- This rail crosses the open back of a sheet-metal cabinet, where the rear panel ends and the cabinet's lift-off top begins. It holds both edges and backs the gap between them.
- Datum, in mm: x from mid-width, y forward from the rear plane, z up from the cabinet's underside.
- Ends: the side walls' rear flanges have their edges at x ±215 and their rear faces at y 1.2. The joint is permanent.
- Rear panel: upper edge at z 346, M4 screws at x -208, 0 and 208, z 334.
- Tongue of the top: z 347 to 367, M4 screws at the same x, z 355.
- Panel and tongue both bear at y 1.2 and are taken off for service.
- Load: a hand leaning on the panel at mid-span, 30 N.
- Room: equipment is lowered in from above, forward of y 50.
- Dry side of the cabinet, indoors.
- Quantity: 250 a year.

Two removable sheets meet 1 mm apart over a 430 mm opening, and neither has anything to be screwed to there. One rail serves both: a face 46 mm high, from z 321 to 367, with a row of three threads for each sheet.

It is 1.21 mm steel, turret punched and folded, welded by its ends between the side walls' flanges. Its face then lies level with theirs, and panel and tongue lie flat across the joint. It is powder coated with the cabinet.

A flat strip of this sheet would give way under a hand. The lower edge is therefore folded inward to y 16, which makes the rail about 140 times as stiff in that direction. With 30 N in the middle and the ends taken as free to turn, it bows 30 x 430³ / (48 x 200,000 x 955) = 0.26 mm. The fold stays well behind the equipment's way in.

The six M4 threads are in extruded collars, 2.4 mm deep. The bare sheet would give less than two turns.

The part in build123d (millimetres):

```python
"""Fluidics rail."""

from build123d import *

UP = Rot(0, 0, 0)
REAR = Rot(90, 0, 0)
UNDER = (Align.CENTER, Align.CENTER, Align.MAX)


def grid(xs, ys, zs, facing=UP):
    """Places at each x, y and z. A fastener's place is the face that its head bears on."""
    xs, ys, zs = (v if isinstance(v, (list, tuple)) else [v] for v in (xs, ys, zs))
    return [Pos(x, y, z) * facing for x in xs for y in ys for z in zs]


def on(frames, places):
    """The places, repeated in each frame."""
    frames, places = (v if isinstance(v, list) else [v] for v in (frames, places))
    return [frame * place for frame in frames for place in places]


def both(v):
    return -v, v


T = 1.21  # cabinets and covers
COLLAR = 1.2  # height of an extruded, tapped collar
REAR_OPEN = 215
TONGUE_Z = 347
FLUID_RAIL_SCREWS = grid((-208, 0, 208), 0, TONGUE_Z - 13, REAR)
TONGUE_SCREWS = on(Pos(0, 0, 21), FLUID_RAIL_SCREWS)


def prism(axis, points, start, end, radii=()):
    """An outline drawn along x (y, z), y (x, z) or z (x, y); radii: pairs of corner and radius."""
    plane = {"x": Plane.YZ.offset(start), "y": Plane.XZ.offset(-end), "z": Plane.XY.offset(start)}[axis]
    with BuildPart() as body:
        with BuildSketch(plane) as outline:
            Polygon(*points, align=None)
            for corner, radius in radii:
                fillet(outline.vertices().sort_by_distance((*corner, 0))[0], radius)
        extrude(amount=end - start, dir=plane.z_dir)
    return body.part


def fold(axis, points, t, start, end, radius=None):
    """Sheet folded square along one face's line; the metal lies to the left of the line."""
    line, radius = [Vector(p) for p in points], radius or t
    left = [Vector(), *((b - a).normalized().rotate(Axis.Z, 90) * t for a, b in zip(line, line[1:])), Vector()]
    other = [p + a + b for p, a, b in zip(line, left, left[1:])]
    radii = []
    for k in range(1, len(line) - 1):
        outer, inner = (line[k], other[k]) if left[k].cross(left[k + 1]).Z > 0 else (other[k], line[k])
        radii += [((outer.X, outer.Y), radius + t), ((inner.X, inner.Y), radius)]
    add(prism(axis, [(p.X, p.Y) for p in line + other[::-1]], start, end, radii))


def collars(places, m, grip, t):
    """Extruded and tapped holes in a sheet that lies grip under the screws' heads."""
    with Locations(on(places, Pos(0, 0, -grip))):
        Cylinder((m + t) / 2, t + COLLAR, align=UNDER)
        Cylinder(m / 2, t + COLLAR, align=UNDER, mode=Mode.SUBTRACT)


screws = FLUID_RAIL_SCREWS + TONGUE_SCREWS
low = TONGUE_Z - 26
high = TONGUE_Z + 20

with BuildPart() as piece:
    fold("x", [(T, high), (T, low), (16, low)], T, *both(REAR_OPEN))
    collars(screws, 4, T, T)

result = piece.part
```
